This part joins a solar panel's output lead to a ribbon from the cells and to a bypass diode, inside a potted plastic box. It carries 14.3 A and must spread the diode's 6 W. Two go in each panel, 400,000 a year.

Datum: the box's centre, with x towards the lead, and the plane of the seats that the part lies on.

- Seats: posts of 2.5 mm at x = 28, y = ±16 mm.
- Ribbon tail: 6 mm wide, on y = 0. It comes up from below the seats at x = 2.5 mm, and is then folded towards the lead, laid flat from x = 3.3 to 8 mm and soldered.
- Diode: 10.2 mm wide, soldered by its tab at y = +12 mm in one box and by its legs at y = -12 mm in the other, within x = 2 to 10.5 mm.
- Lead: axis on y = 0, 1.9 mm above the seats; 4 mm² stranded core, 5.8 mm jacket from x = 31 mm. It is attached before the part enters the box.
- Room: x up to 47.8 mm, y within ±22.8 mm, 1.5 mm below the seats and 8 mm above. A second terminal starts at x = -1.5 mm; stay 3 mm from it.

A clamp takes any pull on the lead.

Current and heat both call for copper, so this is a 0.8 mm ETP plate, stamped in a progressive die and tinned for soldering. At 43 mm wide, and reaching x = 46 mm, it nearly fills the box and gives the diode's heat about 16 cm² a face. It starts at x = 1.5 mm, which keeps the 3 mm gap.

Two 1.5 mm slots free a 7 mm tab for the ribbon, so soldering there leaves the rest cooler. The tab is cut back to x = 3.5 mm, so that the tail can come up past its end. The areas at y = ±12 mm stay flat, so one part suits both boxes.

The lead's core lies under a 7 mm long tang, rolled over it and resistance-welded. Closed, the tang encloses 4.06 mm², matching the 4 mm² core. Tab and tang root are each 7 × 0.8 = 5.6 mm², or 14.3/5.6 = 2.6 A/mm².

The jacket hangs 1 mm below the seats, so the plate is cut away round it. The same cut-out reaches y = -10 mm, because the tang is about 8.2 mm long when flat. Holes of 3 mm drop over the posts.

The part in CadQuery (millimetres):

```python
"""Lead terminal. The bared core is laid against an upright tang, which is rolled shut over it and resistance-welded."""

from math import sqrt
import cadquery as cq

POST_X = 28
POST_Y = 16
POST_D = 2.5
TERMINAL_T, TERMINAL_W, TERMINAL_GAP, TERMINAL_END, TERMINAL_R = 0.8, 43, 3, 46, 0.6
TAB_X, TAB_ROOT, TAB_W, RELIEF_W, POST_HOLE_D = 3.5, 11, 7, 1.5, POST_D + 0.5
CRIMP_X, CRIMP_L, CRIMP_R = 24, 7, 1.1  # shut, the tang leaves the bared strands 4.06 mm2
BAY_Y = (-10, 4)  # the cut-out that frees the tang and takes the jacket


def terminal_plate():
    """A heat spreader. Two slots free a tab for the ribbon's tail, so that soldering leaves the rest cool."""
    notch = cq.Workplane("XY").rect(2 * TAB_X, TAB_W).extrude(TERMINAL_T)
    slots = cq.Workplane("XY").rarray(1, TAB_W + RELIEF_W, 1, 2).rect(2 * TAB_ROOT, RELIEF_W).extrude(TERMINAL_T)
    posts = (
        cq.Workplane("XY")
        .pushPoints([(POST_X, POST_Y), (POST_X, -POST_Y)])
        .circle(POST_HOLE_D / 2)
        .extrude(TERMINAL_T)
    )
    return (
        cq.Workplane("XY")
        .box(TERMINAL_END - TERMINAL_GAP / 2, TERMINAL_W, TERMINAL_T, centered=(False, True, False))
        .translate((TERMINAL_GAP / 2, 0, 0))
        .cut(notch)
        .cut(slots)
        .edges("|Z")
        .fillet(TERMINAL_R)
        .cut(posts)
    )


def bay_outline():
    """The lead terminal's cut-out as (x, y, radius), round the root of the tang."""
    (near, far), r, out, end = BAY_Y, TERMINAL_R, TERMINAL_END + TERMINAL_R, CRIMP_X + CRIMP_L
    return [(out, far + RELIEF_W, 0), (TERMINAL_END, far + RELIEF_W, 0), (TERMINAL_END, far, r), (end, far, r),
            (end, 0, 0), (CRIMP_X, 0, 0), (CRIMP_X, TERMINAL_T, r), (CRIMP_X - RELIEF_W, TERMINAL_T, r),
            (CRIMP_X - RELIEF_W, near, r), (TERMINAL_END, near, r), (TERMINAL_END, near - RELIEF_W, 0), (out, near - RELIEF_W, 0)]


plate, outer = terminal_plate(), CRIMP_R + TERMINAL_T

bay = cq.Workplane("XY").polyline([(x, y) for x, y, _ in bay_outline()]).close().extrude(TERMINAL_T)
flat = plate.cut(bay)
corners = [
    flat.edges("|Z").edges(cq.selectors.NearestToPointSelector((x, y, TERMINAL_T / 2))).val()
    for x, y, r in bay_outline()
    if r
]
flat = flat.newObject(corners).fillet(TERMINAL_R)

# the tang, rolled from the plate's edge up and over until its end meets the plate
tang = (
    cq.Workplane("YZ", origin=(CRIMP_X, 0, 0))
    .moveTo(0, 0)
    .threePointArc((-outer / sqrt(2), outer + outer / sqrt(2)), (outer, outer))
    .lineTo(outer, TERMINAL_T)
    .lineTo(CRIMP_R, TERMINAL_T)
    .lineTo(CRIMP_R, outer)
    .threePointArc((-CRIMP_R / sqrt(2), outer + CRIMP_R / sqrt(2)), (0, TERMINAL_T))
    .close()
    .extrude(CRIMP_L)
)

result = flat.union(tang)
```
